Magnet body of a spring-applied holding brake. Depths are from the face toward the armature.

- With current on, it pulls a steel armature across 0.2 mm against nine springs of 90 N. The springs are 7 mm across and 17.2 long when fitted.
- Coil on its bobbin: radii 28.2 to 40.3, 20.5 long, sealed in with resin. Two leads leave outwards.
- Three spacers, 7 mm across, stand on the face at radius 50.5, at 30°, 150° and 270°. M4 screws pass through them.
- Motor housing: floor at 31.5, centring bore 98 mm over the last 7, with a lead-in above. Three M4 screws come from behind at radius 32, at 90°, 210° and 330°, and a 4 mm pin at 60° on that radius.
- Room: radius 57 for the first 10.5 mm, then 51 down to the centring bore. A channel for the leads, 39 mm wide and centred at 90°, keeps radius 57 down to the floor.
- A 25 mm shaft turns through the middle.
- Holding torque 23.8 N m; 20,000 a year.

The body must carry flux well and let go when the current stops, so it is a carbon-free, soft magnetic powder metal. Pressing forms the coil pocket and lobes directly, where turning them from solid would waste about half of the bar. The pole face is ground, as it sets the gap.

The pocket spans radii 28 to 40.5 and is 22 mm deep, which leaves 1.5 mm over the bobbin for resin. The back is 9.5 mm thick. At radius 28 it offers 2π × 28 × 9.5 = 1,670 mm² to the flux, close to the inner pole's 1,850.

Nine spring pockets, 7.4 mm wide and 17 deep, lie in the outer pole, where their push acts far out. Three lobes reach radius 55 to carry the spacers and are only 10.5 mm deep, to suit the room.

A 4 mm slot at 105°, between two spring pockets, lets the leads out. The rear end is turned to 97.88 mm for the centring bore.

CAD program (CadQuery, mm):

```python
"""Brake body."""

import math
import cadquery as cq

PILOT_PLAY = 0.12
PIN_FIT = 0.02  # the holes of pressed pins are reamed so much under size
PITCH = {3: 0.5, 4: 0.7, 5: 0.8, 6: 1}
POINT = 140  # drill point
END_SCREW_R = 32
BRAKE_SCREW_ANGLES = (90, 210, 330)
BRAKE_SEAT_R = 49
BRAKE_SEAT_L = 10
DOWEL_D = 4
DOWEL_IN = 5
DOWEL_ANGLE = 60
BRAKE_L = 31.5
BRAKE_R = 50
BRAKE_BORE_R = 14
BRAKE_TAP = 7.4
BRAKE_BACK_TAP = 6.6
LOBE_R, LOBE_W, LOBE_L = 55, 20, 10.5  # three lobes carry the spacers
COIL_POCKET, COIL_POCKET_DEEP, LEAD_SLOT_W, LEAD_SLOT_ANGLE = (28, 40.5), 22, 4, 105
SPACER_R = 50.5
SPACER_ANGLES = (30, 150, 270)
SPRING_POCKET = 17
SPRING_POCKET_D = 7.4
SPRING_R, SPRING_ANGLES = (COIL_POCKET[1] + BRAKE_R) / 2, [a for a in range(0, 360, 30) if a not in SPACER_ANGLES]


def polar(r, angle):
    return r * math.cos(math.radians(angle)), r * math.sin(math.radians(angle))


def circle_of(r, first, angles):
    return [polar(r, first + a) for a in angles]


BRAKE_HOLES = circle_of(END_SCREW_R, 0, BRAKE_SCREW_ANGLES)
SPACER_HOLES = circle_of(SPACER_R, 0, SPACER_ANGLES)
SPRING_HOLES = circle_of(SPRING_R, 0, SPRING_ANGLES)
DOWEL_AT = polar(END_SCREW_R, DOWEL_ANGLE)


def turned(points):
    """A solid of revolution about Z from half a section, (r, z)."""
    return cq.Workplane("XZ").polyline(points).close().revolve(360, (0, 0, 0), (0, 1, 0))


def drill_depth(d, deep):
    """To the drill's tip, for a thread of that depth."""
    return deep + 2 * PITCH[d] + (d - PITCH[d]) / 2 / math.tan(math.radians(POINT / 2))


def tapped(d, deep):
    """A blind tapped hole below z = 0."""
    core = (d - PITCH[d]) / 2
    return turned([(0, 0), (d / 2, 0), (d / 2, -deep), (core, -deep), (core, -deep - 2 * PITCH[d]), (0, -drill_depth(d, deep))])


BRAKE_PILOT = [(r, z - BRAKE_L) for r, z in ((BRAKE_SEAT_R - PILOT_PLAY / 2 - 1, 0), (BRAKE_SEAT_R - PILOT_PLAY / 2, 1), (BRAKE_SEAT_R - PILOT_PLAY / 2, BRAKE_SEAT_L), (BRAKE_R, BRAKE_SEAT_L + 1))]
DOWEL_HOLE = DOWEL_IN + 1


def lobed_disc():
    """The body at the face: a disc with three lobes."""
    return (
        cq.Workplane("XY")
        .polarArray(LOBE_R, SPACER_ANGLES[0], 360, 3)
        .rect(20, LOBE_W)
        .extrude(-LOBE_L)
        .intersect(cq.Workplane("XY").circle(LOBE_R).extrude(-LOBE_L))
        .union(cq.Workplane("XY").circle(BRAKE_R).extrude(-LOBE_L))
        .edges("|Z")
        .filter(lambda e: abs(e.Center().y) > 1)
        .fillet(2)
    )


def coil_pocket():
    ring = cq.Workplane("XY").circle(COIL_POCKET[1]).circle(COIL_POCKET[0]).extrude(-COIL_POCKET_DEEP)
    lead_slot = (
        cq.Workplane("XY")
        .transformed(rotate=(0, 0, LEAD_SLOT_ANGLE))
        .center(SPRING_R, 0)
        .rect(14, LEAD_SLOT_W)
        .extrude(-COIL_POCKET_DEEP)
    )
    return ring.union(lead_slot)


body = (
    turned([(0, 0), (0, -BRAKE_L), *BRAKE_PILOT, (BRAKE_R, 0)])
    .union(lobed_disc())
    .cut(cq.Workplane("XY").circle(BRAKE_BORE_R).extrude(-BRAKE_L))
    .cut(coil_pocket())
    .cut(cq.Workplane("XY").pushPoints(SPRING_HOLES).circle(SPRING_POCKET_D / 2).extrude(-SPRING_POCKET))
)
for x, y in SPACER_HOLES:
    body = body.cut(tapped(4, BRAKE_TAP).translate((x, y, 0)))
for x, y in BRAKE_HOLES:
    body = body.cut(tapped(4, BRAKE_BACK_TAP).rotate((0, 0, 0), (1, 0, 0), 180).translate((x, y, -BRAKE_L)))
body = body.cut(
    cq.Workplane("XY", origin=(*DOWEL_AT, -BRAKE_L)).circle((DOWEL_D - PIN_FIT) / 2).extrude(DOWEL_HOLE)
)

result = body
```
